We need the pelvic frame of a powered hip and knee suit, ten a year. It ties both hip drives to the wearer's waist and carries the pack. Take the middle of the hip axis as datum, x forward, z up.

- Hip mounts: flat 66 mm discs whose inner faces lie 187.5 mm to each side, with six tapped M3 on a 56 mm circle about the axis, one of them straight above it. Each has a tether eye of 20 mm bore, 74 mm above the axis, that must stay reachable. The drive's end stop turns round each disc, out to 98 mm across and 0.5 mm outside the plane of the disc's inner face.
- Wearer: 340 mm across the hips. The padded belt is 348 mm wide at z = 90, its back at x = -90.
- Belt: 38 mm webbing, held at z = 90, x = -31 and 163 mm to each side, where it faces 30 degrees back from the side, by two M3 screws 20 mm apart, one above the other, under a flat clamp 38 mm high and 20 mm wide.
- Pack: four M4 at 14 mm each side, z = 188, and 56 mm each side, z = 296.

Each hip puts in 15 N m about its axis, either way. It's worn indoors, against sweat.

Two hips twist this frame with 15 N m each, and it has to reach round a body, so I want a closed section. Powder-printed PA12 gives one without a mould, and sweat doesn't harm it.

The back is 12 mm deep, with 2 mm skins and four webs between them, the lowest 6 mm thick and the others 2 mm. The outer corners are rounder than a box but fuller than the belt's curve, so the section is deepest where back turns into wing. Holes of 8 mm on the inside let the loose powder out. The lowest web reaches down to z = 117, level with the back's lower edge: at 2 mm thick it would leave a slit 2 mm high below it, right across the back, which no hole clears.

Below z = 42 the wings are solid, because the room kept for hips, trousers and padding leaves only 5.5 mm inside the mounts. There a flat land 70 mm across takes each mount, its screws sunk from inside; each carries 15,000/(6 x 28) = 89 N. The drives' stops turn only 0.5 mm off the wings, so a print that has warped there must be sanded back until they run free. All belt and pack screws also stand in solid nylon. A 20 mm notch, open to the front, frees each tether eye. I expect about 5 mm of give at a hip, still to be tested.

CAD program (build123d, mm):

```python
"""Pelvic orthosis. Backplate and two wings that sweep down to the hip mounts."""

import math
from build123d import *

RIGHT, LEFT = 1, -1
SIDES = (RIGHT, LEFT)
HIP_HEIGHT = 568
OVER_ACTUATORS = 470
TOP_Z = 37.5
FACE_Y = OVER_ACTUATORS / 2 - TOP_Z
ADAPTER_Z = -5
ADAPTER_THICK = 5
ADAPTER_R = 33
ADAPTER_SCREW_R = 28
ADAPTER_SCREWS = 6
SEAT_Z = ADAPTER_Z - ADAPTER_THICK  # where the hip mounts bear
EYE_AT = 74
EYE_BORE = 20
WEBBING = 1.2
STITCH = 0.2
WAIST_X = 24
WAIST_R = 108
WAIST_FROM = 66
PAD = 5
BELT_WIDE = 38
BELT_Z = 90
BAND_R = WAIST_R + PAD + WEBBING / 2 - STITCH  # the middle of the belt's webbing, which runs round its pads
BACK_X = WAIST_X - BAND_R - WEBBING / 2
ORTHOSIS_BACK, ORTHOSIS_SKIN, ORTHOSIS_LAND, ORTHOSIS_CORNER, WING_R = 12, 2, 5, 80, 52  # a closed double wall, thickest in its corners
ORTHOSIS_WEBS = (42, 122, 160, 205, 260)  # heights
POWDER_HOLE_D, POWDER_HOLES = 8, [(-40, 76), (-44, 112), (-45, 141), (-55, 182), (-62, 232), (-70, 290)]  # inside, to each chamber: degrees round from the side, height
ORTHOSIS_HALF = FACE_Y + SEAT_Z
ORTHOSIS_ROWS = [(95, ORTHOSIS_HALF), (150, 183), (210, 171), (270, 160), (330, 154)]  # height, half width
CRADLE_R, CRADLE_Y, CRADLE_FLARE = 117, 62, (10, 15, 182)  # its inside follows the belt, and widens below it to this height, centre and half width
CRADLE_X = BACK_X + CRADLE_R
WING_FRONT, WING_BACK = [(0, 97), (-42, 185), (-68, 260), (-74, 322)], [(-83, 86), (-91, 116)]  # its edges from the side
WING_RIM, WING_RIDGE, RIM_HIGH = 14, [(-34, 56), (-38, 170)], 1.5
BACK_ARCH = [(60, 117), (112, 110), (142, 86), (160, 46), (166, -30)]  # its lower edge from behind: half width, height
BELT_CLAMP_TURN, BELT_CLAMP, BELT_SCREW_PITCH = -30, (BELT_WIDE, 20, 3), 20  # on each wing, so many degrees round from the side
PACK_X = BACK_X - ORTHOSIS_BACK
TRAY_SCREWS = [(way * x, y) for x, y in ((14, 188), (56, 296)) for way in (-1, 1)]
TOP = (Align.CENTER, Align.CENTER, Align.MAX)


def sin(degrees):
    return math.sin(math.radians(degrees))


def cos(degrees):
    return math.cos(math.radians(degrees))


def polar(radius, degrees):
    return radius * cos(degrees), radius * sin(degrees)


def circle_of(radius, count, start=0):
    return [polar(radius, start + 360 * k / count) for k in range(count)]


ADAPTER_HOLES = circle_of(ADAPTER_SCREW_R, ADAPTER_SCREWS, 30)
SUNK = {2: (4.5, 2.4), 3: (6.8, 3.4), 4: (9, 4.5)}  # ISO 10642 screws: countersink and clearance hole
PELVIS = Pos(0, 0, HIP_HEIGHT)


def hip(side):
    return PELVIS * Plane((0, -side * FACE_Y, 0), x_dir=(side, 0, 0), z_dir=(0, -side, 0)).location


def turned(profile):
    """A body of revolution about z from (radius, z) corners."""
    with BuildPart() as body:
        with BuildSketch(Plane.XZ):
            Polygon(*profile, align=None)
        revolve(axis=Axis.Z)
    return body.part


def rod(diameter, low, high):
    return Solid.make_cylinder(diameter / 2, high - low, Plane.XY.offset(low))


def countersink(size, depth):
    """The room of a countersunk screw: its head's top at z = 0, its shank toward -z."""
    head, hole = SUNK[size][0] / 2, SUNK[size][1] / 2
    return turned([(0, 1), (head, 1), (head, 0), (hole, hole - head), (hole, -depth), (0, -depth)])


def orthosis_body(inset):
    def plan(half):
        back = PACK_X + inset
        with BuildSketch(mode=Mode.PRIVATE) as outline:
            with Locations((back, 0)):
                Rectangle(200 + inset, 2 * (half - inset), align=(Align.MIN, Align.CENTER))
            fillet(outline.vertices().group_by(Axis.X)[0], ORTHOSIS_CORNER - inset)
        return outline.face()

    with BuildPart() as body:
        loft([Pos(0, 0, z) * plan(half) for z, half in ORTHOSIS_ROWS])
        extrude(body.faces().sort_by(Axis.Z)[0], ORTHOSIS_ROWS[0][0] + WING_R + 5)
    return body.part


def cradle(grow):
    """The wearer's room."""
    low, x, half = CRADLE_FLARE
    with BuildPart() as room:
        for z, centre, radius in ((-2 * WING_R, x, half - CRADLE_Y), (low, x, half - CRADLE_Y), (WAIST_FROM, CRADLE_X, CRADLE_R), (ORTHOSIS_ROWS[-1][0] + 10, CRADLE_X, CRADLE_R)):
            with BuildSketch(Plane.XY.offset(z)):
                with Locations((centre, 0)):
                    SlotCenterToCenter(2 * CRADLE_Y, 2 * (radius + grow), rotation=90)
        loft(ruled=True)
    return room.part


WING_FOOT = polar(WING_R, 198)


def wing_outline(inset):
    """The orthosis from the side; the notch lets a tether through the hip mount's eye."""
    with BuildSketch() as outline:
        with BuildLine():
            front, back = ([(x + way * inset, z + way * inset) for x, z in edge] for way, edge in ((-1, [polar(WING_R, 32), *WING_FRONT]), (1, [WING_FOOT, *WING_BACK])))
            ThreePointArc(back[0], (0, -WING_R), front[0])
            Spline(*front)
            Polyline(front[-1], (PACK_X - 10, front[-1][1]), (PACK_X - 10, back[-1][1]), *back[::-1])
        make_face()
        with Locations(Pos(0, EYE_AT) * Rot(0, 0, 30) * Pos(EYE_BORE, 0)):
            SlotCenterToCenter(2 * EYE_BORE, EYE_BORE + 2 * inset, mode=Mode.SUBTRACT)
    return Plane.XZ * outline.face()


def back_arch(grow):
    """The opening in which the belt shows."""
    with BuildSketch() as opening:
        with BuildLine():
            edge = [(y + grow, z + grow) for y, z in BACK_ARCH]
            Spline(*edge, tangents=((1, 0), (0, -1)))
            Polyline(edge[0], (0, edge[0][1]), (0, edge[-1][1]), edge[-1])
        make_face()
        mirror(about=Plane.YZ)
    return Plane.YZ * opening.face()


def belt_clamp_place(side):
    """On a flat inside the wing: z toward the wearer, x up."""
    out = Vector(sin(BELT_CLAMP_TURN), -side * cos(BELT_CLAMP_TURN))
    return Plane(Vector(CRADLE_X, -side * CRADLE_Y, BELT_Z) + out * (CRADLE_R - 0.4), x_dir=(0, 0, 1), z_dir=-out).location


BELT_SCREWS = [(-BELT_SCREW_PITCH / 2, 0), (BELT_SCREW_PITCH / 2, 0)]
BACKPLATE_INSIDE = Plane.YZ.offset(BACK_X).location


def orthosis_chambers():
    """The room between the skins, less the webs and the solid places round all screws."""
    with BuildPart() as chambers:
        add(orthosis_body(ORTHOSIS_SKIN))
        add(cradle(ORTHOSIS_SKIN), mode=Mode.SUBTRACT)
        extrude(wing_outline(ORTHOSIS_SKIN), FACE_Y, both=True, mode=Mode.INTERSECT)
        extrude(back_arch(ORTHOSIS_SKIN), FACE_Y, both=True, mode=Mode.SUBTRACT)
        split(bisect_by=Plane.XY.offset(ORTHOSIS_WEBS[0]))
        with Locations(*((0, 0, z) for z in ORTHOSIS_WEBS[1:])):
            Box(OVER_ACTUATORS, OVER_ACTUATORS, ORTHOSIS_SKIN, mode=Mode.SUBTRACT)
        with Locations((0, 0, ORTHOSIS_WEBS[1])):  # the lowest web reaches down to the back's lower edge, so that no slit there keeps its powder
            Box(OVER_ACTUATORS, OVER_ACTUATORS, ORTHOSIS_WEBS[1] - BACK_ARCH[0][1], align=TOP, mode=Mode.SUBTRACT)
        add([BACKPLATE_INSIDE * Pos(-x, y) * rod(16, -ORTHOSIS_BACK, 0) for x, y in TRAY_SCREWS], mode=Mode.SUBTRACT)
        add([belt_clamp_place(side) * Pos(x, y) * rod(10, -40, 0) for side in SIDES for x, y in BELT_SCREWS], mode=Mode.SUBTRACT)
    return chambers.part


with BuildPart(mode=Mode.PRIVATE) as beads:
    with BuildSketch(Plane.XZ):
        with BuildLine():
            Polyline(Vector(WING_FOOT) * 0.6 + Vector(WING_BACK[0]) * 0.4, *WING_BACK, (PACK_X - 10, WING_BACK[-1][1]))
        trace(line_width=2 * WING_RIM)
        with BuildLine():
            Line(*WING_RIDGE)
        trace(line_width=5)
    extrude(amount=FACE_Y, both=True)
    add(orthosis_body(-RIM_HIGH), mode=Mode.INTERSECT)
with BuildPart() as orthosis:
    add(orthosis_body(0))
    add(beads.part)
    add(cradle(0), mode=Mode.SUBTRACT)
    extrude(wing_outline(0), FACE_Y, both=True, mode=Mode.INTERSECT)
    extrude(back_arch(0), FACE_Y, both=True, mode=Mode.SUBTRACT)
    add(orthosis_chambers(), mode=Mode.SUBTRACT)
    for side in SIDES:
        seat = PELVIS.inverse() * hip(side) * Pos(0, 0, SEAT_Z)
        add(seat * rod(2 * ADAPTER_R + 4, -ORTHOSIS_LAND, 0))  # a flat land for the hip mount
        add([seat * Pos(x, y, -ORTHOSIS_LAND) * Rot(180, 0, 0) * countersink(3, 8).fuse(rod(SUNK[3][0], 0, 20)) for x, y in ADAPTER_HOLES], mode=Mode.SUBTRACT)
        with Locations(belt_clamp_place(side)):
            Box(*BELT_CLAMP[:2], 1.5, align=TOP)
        add([belt_clamp_place(side) * Pos(x, y) * rod(4, -8, 1) for x, y in BELT_SCREWS], mode=Mode.SUBTRACT)  # for M3 inserts
        add([Plane((CRADLE_X, -side * CRADLE_Y, z), z_dir=(sin(turn), -side * cos(turn), 0)).location * rod(POWDER_HOLE_D, CRADLE_R - 5, CRADLE_R + 2 * ORTHOSIS_SKIN) for turn, z in POWDER_HOLES], mode=Mode.SUBTRACT)
    add([BACKPLATE_INSIDE * Pos(-x, y) * countersink(4, ORTHOSIS_BACK + 2) for x, y in TRAY_SCREWS], mode=Mode.SUBTRACT)

result = orthosis.part
```
